Make a cover for the pan-tilt camera on a firefighting robot, to keep knocks and most of the water off the tilt drive. The camera head itself is sealed. Heights are from the deck.

The hood turns with a round table, 111.85 mm across from 76 to 99 mm up, which has an O-ring at 88 mm and four M3 threads at 95 mm, at 60°, 120°, 240° and 300° from the right-hand side. The head tilts about a horizontal axis at 179 mm, from 45° down to straight up, and stays within a ball of 54.5 mm radius; its supports reach 55 mm radius, and the small pulley of the tilt drive 55.3 mm. The supports form a trough under the head, 62 mm wide, which catches the water that gets in. Its floor slopes forward and ends at the hood 106 mm up, and sponge rubber on its edges closes the gap to the hood. The head looks out through a 24 mm window 9 mm below its centre line and a 10 mm window 18.5 mm above it, both 44 mm ahead of the axis. Both need a free view from 30° down to straight up. A microphone with a 10 mm stem sits on the outside, at 153 mm, 42° behind the right-hand side. Yearly need: 20.

The head sweeps a circle, so the hood is a cylinder with a half-sphere on top, centred on the tilt axis. At 118 mm outside and 3 mm wall it clears the supports by 1 mm and the pulley by 0.7 mm. A mould makes no sense for 20 a year, so it is printed in PA12.

One opening, 46 mm wide, serves both windows. It starts 106 mm up, level with the end of the trough's floor, so that water runs out there. At 30° down the larger window's view still passes its sill by about 13 mm. From 38° down the sill cuts into that view, and at 45° it hides nearly half of the window. The opening runs over the crown to 26 mm behind the axis, because with the head straight up the small window reaches 23.5 mm back.

The skirt is to slip over the table, and its chamfered edge keeps the O-ring from being cut. A 112 mm bore leaves only 0.15 mm there, while a print of this size holds about ±0.3 mm, so straight from the printer it may not go on. The bore is therefore printed 111 mm wide up to a height of 100 mm, just above the table, and turned to between 112.0 and 112.1 mm. Turning takes the printed chamfer away, so the edge is chamfered again, by 0.5 mm. The model is the print, before turning. Four 3.4 mm holes take the M3 screws. The microphone needs a flat seat on a round wall, so a 24 mm boss stands there with a 10.2 mm hole.

CAD program (build123d, mm):

```python
"""Camera hood."""

from math import cos, radians, sin
from build123d import *

EDGE = 0.5  # lead-in chamfer
CLEAR = {3: 3.4, 4: 4.5, 5: 5.5, 6: 6.6, 8: 9}  # ISO 273 clearance holes
BASE_TOP = 75
HOOD_D = 118
SHELL = 3
TILT_Z = 179
MICROPHONE_Z, MICROPHONE_TURN = 153, -42
SLOT_W, SLOT_FROM, SLOT_BACK = 46, 106, 26  # the hood's opening
SKIRT_Z = BASE_TOP + 1
SKIRT_BORE, SKIRT_BORE_TOP = 111, 100  # as printed; then turned to 112.0 to 112.1, and chamfered again by EDGE
HOOD_SCREW_Z, HOOD_SCREWS = 95, (60, 120, 240, 300)
BELOW = (Align.CENTER, Align.CENTER, Align.MAX)


def polar(radius, angle):
    return radius * cos(radians(angle)), radius * sin(radians(angle))


def holes(diameter, points, start, end, plane=Plane.XY):
    """Drills the piece in hand at these points of a plane, from start to end along its normal."""
    with Locations(*[plane.location * Pos(*p, (start + end) / 2) for p in points]):
        Cylinder(diameter / 2, abs(end - start), mode=Mode.SUBTRACT)


def bosses(diameter, points, start, end, plane=Plane.XY):
    with Locations(*[plane.location * Pos(*p, (start + end) / 2) for p in points]):
        Cylinder(diameter / 2, abs(end - start))


def lead_in(diameter, mouth):
    """Chamfers a bore at a plane whose normal points out of it."""
    with Locations(mouth):
        Cone(diameter / 2 - EDGE, diameter / 2 + EDGE, 2 * EDGE, align=BELOW, mode=Mode.SUBTRACT)


AXIS = [(0, 0)]
FORWARD = Plane(origin=(0, 0, 0), x_dir=(0, 0, 1), z_dir=(0, 1, 0))  # points as (z, x), depths along y


def radial(angle, z):
    """A plane through the axis whose normal points outward at that angle."""
    return Plane(origin=(0, 0, z), x_dir=(0, 0, 1), z_dir=(*polar(1, angle), 0))


radius, skirt = HOOD_D / 2, SKIRT_Z
with BuildPart() as hood:
    with BuildSketch(Plane.XZ):
        with BuildLine():
            for r in (radius, radius - SHELL):
                Line((r, skirt), (r, TILT_Z))
                CenterArc((0, TILT_Z), r, 0, 90)
            Line((radius, skirt), (radius - SHELL, skirt))
            Line((0, TILT_Z + radius), (0, TILT_Z + radius - SHELL))
        make_face()
        with Locations((SKIRT_BORE / 2, skirt)):  # stock for turning
            Rectangle(SHELL, SKIRT_BORE_TOP - skirt, align=(Align.MIN, Align.MIN))
    revolve(axis=Axis.Z)
    lead_in(SKIRT_BORE, Plane(origin=(0, 0, skirt), z_dir=(0, 0, -1)))
    with BuildSketch(FORWARD.offset(-SLOT_BACK)):
        with Locations((SLOT_FROM + HOOD_D, 0)):
            RectangleRounded(2 * HOOD_D, SLOT_W, 10)
    extrude(amount=HOOD_D, mode=Mode.SUBTRACT)
    for angle in HOOD_SCREWS:
        holes(CLEAR[3], AXIS, radius - 5, radius, radial(angle, HOOD_SCREW_Z))
    bosses(24, AXIS, radius - 2, radius + 0.5, radial(MICROPHONE_TURN, MICROPHONE_Z))
    holes(10.2, AXIS, radius - 5, radius + 1, radial(MICROPHONE_TURN, MICROPHONE_Z))

result = hood.part
```
